The base of a gantry's cross axis carries its guides, screw and covers, and is bolted to an upright beam plate by screws from behind.

- Length 880 mm, width 120. Heights are from the mounting face.
- Two guide rails, 15 wide and 780 long, lie 36 either side of the middle, with their seats at height 12, level within 0.03 mm. One rail must be located sideways; the other follows it.
- The ball screw runs at height 35; its nut's flange reaches down to 15.
- Blocks for screw and motor stand on the same seats, at both ends and 50 from the drive end. The screw thrusts with 1,041 N, and a crash puts 4,800 N on an end block.
- Side covers 2.5 thick finish flush with the sides.
- A motor plate and a tail cap close the ends. Each is held to the base by two M4 screws, 43 either side of the middle at height 7.
- The base must be placed repeatably on the plate.
- 200 a year. Two further bases per robot, 835 and 935 long, carry guides, screw and covers in the same places.

Three bases per robot use 2.65 m of section, or 530 m a year. That pays for an extrusion in 6063-T6; only the underside, rail seats, shoulders and ends are milled.

Two pads 12 mm thick carry the rails and end blocks, and give the M4 and M6 screws their full depth of thread. Between them the floor is only 5 mm high, which saves weight. The shoulder on one side locates its rail and the end blocks. The opposite one stands 0.2 mm further out, so the second rail can follow the first.

The underside is relieved by 1 mm in the middle, so the base bears on two outer strips and does not rock. Ten M6 threads in two rows, 99 mm apart, hold it to the plate; a dowel hole and a slot place it. A further dowel takes the screw's thrust under its bearing block.

Along each side a 6 mm ledge and a 3 mm rib support the cover.

The model, in FreeCAD:

```python
"""Y base."""

import FreeCAD as App
import Part
from FreeCAD import Vector

PITCH = {3: 0.5, 4: 0.7}
TAP_DRILL = {3: 2.5, 4: 3.3}
RUN_OUT = 3  # pitches of drilled hole beyond a blind thread
DOWEL_D = 5
DOWEL_DEPTH = 7
DOWEL_PRESS, DOWEL_SLIP = 0.02, 0.02  # an ISO 2338 dowel is tight in one piece, and has play in the one that lifts off
DOWEL_SLOT = 7  # the second dowel of each pair goes into a slot, so their pitch need not agree
LEAD_IN = 0.5
WIDTH = 120
EDGE = WIDTH / 2
SIDE_WALL = 2.5
SIDE_FOOT = 6
INNER = EDGE - SIDE_WALL
FLOOR_Z, FLOOR_Y, RELIEF_Z, RELIEF_Y = 5, 22, 1, 24
SEAT_Z, SEAT_Y, SHOULDER_Y, SHOULDER_Z = 12, 26, 43.5, 15.5
SHOULDER_PLAY = 0.2  # the shoulder at -y is the datum of a rail and the end blocks; the other rail has this room to follow
RIB_T, RIB_Z = 3, 29
MOUNT_Y = 49.5  # two rows of M6 in the underside
SIDE_SCREW_Z, SIDE_SCREW_END, SIDE_SCREW_PITCH, SIDE_THREAD = 12, 50, 100, 9
CAP_LOW = (43, 7)
END_THREAD = 12
Y_LENGTH = 880
RAIL_W = 15
RAIL_PITCH = 60
RAIL_Y = SHOULDER_Y - RAIL_W / 2
RAIL_TO_TAIL = 20
SHORT_RAIL = 780
FIXED_T = 24
TAIL_T = 18
END_SCREW = 6
END_SCREW_Y = 36.5
BLOCK_DOWEL = (19, -31)  # takes the thrust of the bearing block
INSET = 50  # of the bearing block
MOUNTS = (20, 200, 400, 600, 800)
DOWELS = (100, 700)  # a hole and a slot in the underside
BOTH = (-1, 1)

UP, DOWN = Vector(0, 0, 1), Vector(0, 0, -1)


def whole(half):
    """An outline from its half on the +y side."""
    return [*half, *[(-y, z) for y, z in reversed(half)]]


def rail_holes(length):
    count = int((length - 30) // RAIL_PITCH) + 1
    return [(length - (count - 1) * RAIL_PITCH) / 2 + k * RAIL_PITCH for k in range(count)]


def rail_screws():
    start = Y_LENGTH - RAIL_TO_TAIL - SHORT_RAIL
    return [Vector(start + x, s * RAIL_Y, SEAT_Z) for s in BOTH for x in rail_holes(SHORT_RAIL)]


def end_block_screws():
    middles = [INSET + FIXED_T / 2, Y_LENGTH - TAIL_T / 2, TAIL_T / 2]
    return [Vector(x, s * END_SCREW_Y, SEAT_Z) for x in middles for s in BOTH]


def mount_holes():
    return [Vector(x, s * MOUNT_Y, SHOULDER_Z) for x in MOUNTS for s in BOTH]


def side_screws():
    return range(Y_LENGTH - SIDE_SCREW_END, 0, -SIDE_SCREW_PITCH)


def drilled(points, way, d, depth):
    """Holes from points on a face, along way into the piece."""
    return [Part.makeCylinder(d / 2, depth, p, way) for p in points]


def tapped(points, way, size, depth):
    return (drilled(points, way, size, depth)
            + drilled(points, way, TAP_DRILL[size], depth + RUN_OUT * PITCH[size]))


def coned(points, way, d, mouth):
    return [Part.makeCone(mouth / 2, d / 2, (mouth - d) / 2, p, way) for p in points]


def seat(points, way, d, depth):
    """A reamed or bored hole with its lead-in."""
    return drilled(points, way, d, depth) + coned(points, way, d, d + 2 * LEAD_IN)


def dowel_seat(points, way, play):
    """A blind reamed hole, with the drilled end under it."""
    return (seat(points, way, DOWEL_D + play, DOWEL_DEPTH)
            + drilled(points, way, DOWEL_D - 0.2, DOWEL_DEPTH + 1))


def slot(x, y, z, length, width):
    """The outline of a slot along x."""
    r = width / 2
    c = length / 2 - r
    a, b = Vector(x - c, y - r, z), Vector(x + c, y - r, z)
    e, f = Vector(x + c, y + r, z), Vector(x - c, y + r, z)
    return Part.Wire([
        Part.LineSegment(a, b).toShape(),
        Part.Arc(b, Vector(x + c + r, y, z), e).toShape(),
        Part.LineSegment(e, f).toShape(),
        Part.Arc(f, Vector(x - c - r, y, z), a).toShape(),
    ])


def dowel_slot(x, y):
    """A slot in the underside with its lead-in."""
    length, width = DOWEL_SLOT, DOWEL_D + DOWEL_SLIP
    mouth = slot(x, y, 0, length + 2 * LEAD_IN, width + 2 * LEAD_IN)
    return [Part.Face(slot(x, y, 0, length, width)).extrude(UP * DOWEL_DEPTH),
            Part.makeLoft([mouth, slot(x, y, LEAD_IN, length, width)], True, True)]


def base_section():
    wall = INNER - RIB_T
    return whole([(RELIEF_Y, RELIEF_Z), (RELIEF_Y + RELIEF_Z, 0), (EDGE, 0), (EDGE, SIDE_FOOT), (INNER, SIDE_FOOT), (INNER, RIB_Z), (wall, RIB_Z),
                  (wall, SHOULDER_Z), (SHOULDER_Y, SHOULDER_Z), (SHOULDER_Y, SEAT_Z), (SEAT_Y, SEAT_Z), (FLOOR_Y, FLOOR_Z)])


corners = [Vector(0, y, z) for y, z in base_section()]
piece = Part.Face(Part.makePolygon(corners + corners[:1])).extrude(Vector(Y_LENGTH, 0, 0))
piece = piece.cut(Part.makeBox(Y_LENGTH, SHOULDER_Y + SHOULDER_PLAY, SHOULDER_Z - SEAT_Z, Vector(0, 0, SEAT_Z))).removeSplitter()

holes = drilled(rail_screws(), DOWN, 4, SEAT_Z)
holes += drilled(end_block_screws(), DOWN, END_SCREW, SEAT_Z)
holes += drilled(mount_holes(), DOWN, 6, SHOULDER_Z)
holes += dowel_seat([Vector(INSET + BLOCK_DOWEL[0], BLOCK_DOWEL[1], SEAT_Z)], DOWN, -DOWEL_PRESS)

# The first dowel places the piece and the second clocks it.
holes += dowel_seat([Vector(DOWELS[0], -MOUNT_Y, 0)], UP, DOWEL_SLIP)
holes += dowel_slot(DOWELS[1], -MOUNT_Y)

for side in BOTH:
    holes += tapped([Vector(x, side * INNER, SIDE_SCREW_Z) for x in side_screws()], Vector(0, -side, 0), 3, SIDE_THREAD)
for x, way in ((0, 1), (Y_LENGTH, -1)):
    holes += tapped([Vector(x, s * CAP_LOW[0], CAP_LOW[1]) for s in BOTH], Vector(way, 0, 0), 4, END_THREAD)

result = piece.cut(holes).removeSplitter()
Part.show(result)
```
